The last gear of a servo is also its output shaft, turning 90 degrees each way and stalling at 4.6 N m. Heights run from the underside of its lower bearing: that 6 x 10 x 2.5 mm bearing sits on a fixed post from 0 to 2.5 mm, a like one is held in the cover from 8.8 to 11.3 mm, and a steel pinion of 10 teeth, module 0.5 and 25 degrees, drives from 10.85 mm away between 1.3 and 6.1 mm, at 3.3 : 1. Horns with a 25-tooth, 5.9 mm spline and an M3 screw go on above 12.5 mm, with room up to 19 mm; a 0.5 mm rubber ring in the cover seals on the shaft at 11.8 mm; a sensor's 2.06 mm sprung tang rises through the post to 4.7 mm and must follow without play; a 2.21 mm stop pin stands at 5.7 mm radius; and 3,000 are needed a year.

The teeth carry 4.6 / 0.00833 = 552 N, so the part is 16MnCr5: hobbed soft, case-hardened, then ground and nickel plated. It has 33 teeth on a 4.5 mm face.

The lower bearing sits inside the gear, in a 9.99 mm seat that starts inside an 11.8 mm collar. This saves height and leaves 0.9 mm of wall round the ring. The upper journal is 5.99 mm, so the cover's bearing slides on, and its shoulder leaves 0.1 mm of end float.

A slot 2 mm wide squeezes the sensor's tang and takes up its play, yet lets the gear lift off.

The spline's weakest section is 5.25 mm at the roots, round the M3 thread: 4,600 x 2.625 / 66.6 = 181 MPa of shear. Thread depth is 5.5 mm.

The stop pin's hole is 2.8 mm deep, with a tooth standing behind it, where the rim is thickest.

CAD program (CadQuery, mm):

```python
"""Output gear. Z runs up the output axis, with the underside of the lower bearing at z = 25.9; a tooth stands behind the stop pin."""

import math
import cadquery as cq

LEAD_IN, SMALL_LEAD_IN = 0.3, 0.15
STAGES = [(0.3, 10, 48), (0.3, 13, 45), (0.4, 9, 34), (0.5, 10, 33)]  # modules of the stock hobs
PINION_SHIFTS = [0.5, 0.7, 0.55, 0.6]
PRESSURE_ANGLE, BACKLASH, ROOT_ROUND = 25, 0.01, 0.3  # each pinion's teeth are thinned by BACKLASH
WHEEL_BACKLASH = [0.05, 0.03, BACKLASH, BACKLASH]  # the two fast wheels are thinned more, so that they run free wherever motor and shafts stand
CENTRES = [8.7, 8.7, 8.7, 10.85]  # each wheel is shifted to suit
FLOAT = 0.05
GEAR_EDGE = 0.1
CEILING = 34.7
WHEEL_Z = {1: 24.6, 2: 25.8, 3: 32, 4: 27.25}
FACE = {1: 1, 2: 1.2, 3: 2.4, 4: 4.5}
BEARING_BORE = 6
BEARING_D = 10
BEARING_W = 2.5
OUTER_RING_BORE = 8.8
BEARING_SEAT, JOURNAL_D = BEARING_D - 0.01, BEARING_BORE - 0.01  # N7 holds the outer rings; the inner rings slide on g6
LOW_BEARING_Z, COLLAR_D, GEAR_RELIEF, SHOULDER_D, SHOULDER_BLEND = 25.9, 11.8, 0.3, 6.8, 0.5
SHOULDER_TOP = CEILING - 2 * FLOAT  # end float, so that the cover doesn't clamp the bearings
SPLINE_TEETH, SPLINE_D, SPLINE_ROOT, SPLINE_L, SPLINE_TOP, SPLINE_RUN_OUT = 25, 5.9, 5.25, 4.4, 42.6, 0.8  # 25T servo horn
HORN_SCREW = 3
HORN_THREAD = 5.5
TANG_SLOT_W, TANG_SLOT_L, TANG_SLOT_DEPTH = 2, 5, 2.2
STOP_PIN_D = 2.2
STOP_PIN_R = 5.7
STOP_PIN_SEAT = 2.8
THREAD = {1.6: (0.35, 1.25, 1.8), 2: (0.4, 1.6, 2.1), 3: (0.5, 2.5, 3.4)}
DRILL_SPARE = 3


def polar(radius, degrees):
    return radius * math.cos(math.radians(degrees)), radius * math.sin(math.radians(degrees))


def turned(*profile):
    """A body of revolution about Z through (diameter, height) points."""
    return cq.Workplane("XZ").polyline([(d / 2, z) for d, z in profile]).close().revolve(360, (0, 0), (0, 1))


def wheel_shift(stage):
    """The shift with which a wheel meshes at its centre distance."""
    module, pinion, wheel = STAGES[stage - 1]
    angle, teeth = math.radians(PRESSURE_ANGLE), (pinion + wheel) / 2
    working = math.acos(module * teeth * math.cos(angle) / CENTRES[stage - 1])
    return round((math.tan(working) - working - math.tan(angle) + angle) * teeth / math.tan(angle) - PINION_SHIFTS[stage - 1], 3)


def wheel_tip(stage):
    module, _, teeth = STAGES[stage - 1]
    return round(module * (teeth + 2 + 2 * wheel_shift(stage)), 2)


def toothed(module, teeth, shift, tip, thinned, bottom):
    """An involute outline with round roots, and one tooth on +X."""
    angle, pitch = math.radians(PRESSURE_ANGLE), module * teeth / 2
    base, root = pitch * math.cos(angle), pitch + module * (shift - 1.25)
    thickness = module * (math.pi / 2 + 2 * shift * math.tan(angle)) - thinned

    def half(radius):
        roll = math.acos(min(1, base / radius))
        return math.degrees(thickness / 2 / pitch + math.tan(angle) - angle - math.tan(roll) + roll)

    foot, step = max(base, root + ROOT_ROUND * module), 360 / teeth
    radii = [foot + (tip / 2 - foot) * (k / 4) ** 1.5 for k in range(5)]
    outline = cq.Workplane("XY", origin=(0, 0, bottom)).moveTo(*polar(foot, -half(foot)))
    for a in (k * step for k in range(teeth)):
        outline = (
            outline.spline([polar(r, a - half(r)) for r in radii[1:]], includeCurrent=True)
            .threePointArc(polar(tip / 2, a), polar(tip / 2, a + half(tip / 2)))
            .spline([polar(r, a + half(r)) for r in radii[-2::-1]], includeCurrent=True)
            .threePointArc(polar(root, a + step / 2), polar(foot, a + step - half(foot)))
        )
    return outline.close()


def wheel_teeth(stage):
    module, _, teeth = STAGES[stage - 1]
    return toothed(module, teeth, wheel_shift(stage), wheel_tip(stage), WHEEL_BACKLASH[stage - 1], WHEEL_Z[stage])


WHEEL_TOP, JOURNAL_TOP = WHEEL_Z[4] + FACE[4], SPLINE_TOP - SPLINE_L
TANG_SLOT_Z = LOW_BEARING_Z + BEARING_W + GEAR_RELIEF
TURN_4 = 180

wheel = wheel_teeth(4).extrude(FACE[4]).rotate((0, 0, 0), (0, 0, 1), TURN_4)
collar = cq.Workplane("XY", origin=(0, 0, LOW_BEARING_Z)).circle(COLLAR_D / 2).extrude(WHEEL_Z[4] - LOW_BEARING_Z)
shaft = turned(
    (0, WHEEL_TOP), (SHOULDER_D, WHEEL_TOP), (SHOULDER_D, SHOULDER_TOP), (JOURNAL_D, SHOULDER_TOP), (JOURNAL_D, JOURNAL_TOP - SMALL_LEAD_IN),
    (SPLINE_D, JOURNAL_TOP), (SPLINE_D, SPLINE_TOP - LEAD_IN), (SPLINE_D - 2 * LEAD_IN, SPLINE_TOP), (0, SPLINE_TOP),
)
part = wheel.union(collar).union(shaft)
part = (
    part.edges("%CIRCLE")
    .filter(lambda e: abs(e.radius() - SHOULDER_D / 2) < 1e-4 and abs(e.Center().z - WHEEL_TOP) < 1e-4)
    .fillet(SHOULDER_BLEND)
)

# spline: 90 degree vees that run out above the seal
sections = [
    cq.Wire.makePolygon([cq.Vector(root, 0, z), cq.Vector(root + 0.5, -0.5, z), cq.Vector(root + 0.5, 0.5, z)], close=True)
    for z, root in (
        (JOURNAL_TOP + FLOAT, BEARING_BORE / 2),
        (JOURNAL_TOP + SPLINE_RUN_OUT, SPLINE_ROOT / 2),
        (SPLINE_TOP + 1, SPLINE_ROOT / 2),
    )
]
vee = cq.Workplane(obj=cq.Solid.makeLoft(sections, True))
for k in range(SPLINE_TEETH):
    part = part.cut(vee.rotate((0, 0, 0), (0, 0, 1), k * 360 / SPLINE_TEETH))

# blind thread for the horn's screw, with a chamfer at its mouth
pitch, core, _ = THREAD[HORN_SCREW]
thread_end = SPLINE_TOP - HORN_THREAD
drill_end = thread_end - DRILL_SPARE * pitch
part = part.cut(turned(
    (0, SPLINE_TOP), (HORN_SCREW + 2 * LEAD_IN, SPLINE_TOP), (HORN_SCREW, SPLINE_TOP - LEAD_IN), (HORN_SCREW, thread_end),
    (core, thread_end), (core, drill_end), (0, drill_end - core / 2 / math.tan(math.radians(70))),
))

# seat of the lower bearing, slot for the sensor's tang, hole for the stop pin
part = part.cut(turned(
    (0, LOW_BEARING_Z), (BEARING_SEAT + 2 * SMALL_LEAD_IN, LOW_BEARING_Z), (BEARING_SEAT, LOW_BEARING_Z + SMALL_LEAD_IN),
    (BEARING_SEAT, LOW_BEARING_Z + BEARING_W), (OUTER_RING_BORE, LOW_BEARING_Z + BEARING_W), (OUTER_RING_BORE, TANG_SLOT_Z), (0, TANG_SLOT_Z),
))
part = part.cut(cq.Workplane("XY", origin=(0, 0, TANG_SLOT_Z)).slot2D(TANG_SLOT_L, TANG_SLOT_W).extrude(TANG_SLOT_DEPTH))
part = part.edges(cq.selectors.BoxSelector(
    (-TANG_SLOT_L / 2 - FLOAT, -TANG_SLOT_W / 2 - FLOAT, TANG_SLOT_Z - FLOAT),
    (TANG_SLOT_L / 2 + FLOAT, TANG_SLOT_W / 2 + FLOAT, TANG_SLOT_Z + FLOAT),
    boundingbox=True,
)).chamfer(LEAD_IN)
part = (
    part.copyWorkplane(cq.Workplane("XY", origin=(0, 0, WHEEL_TOP)))
    .pushPoints([(-STOP_PIN_R, 0)])
    .cskHole(STOP_PIN_D, STOP_PIN_D + 2 * GEAR_EDGE, 90, STOP_PIN_SEAT)
)

result = part
```
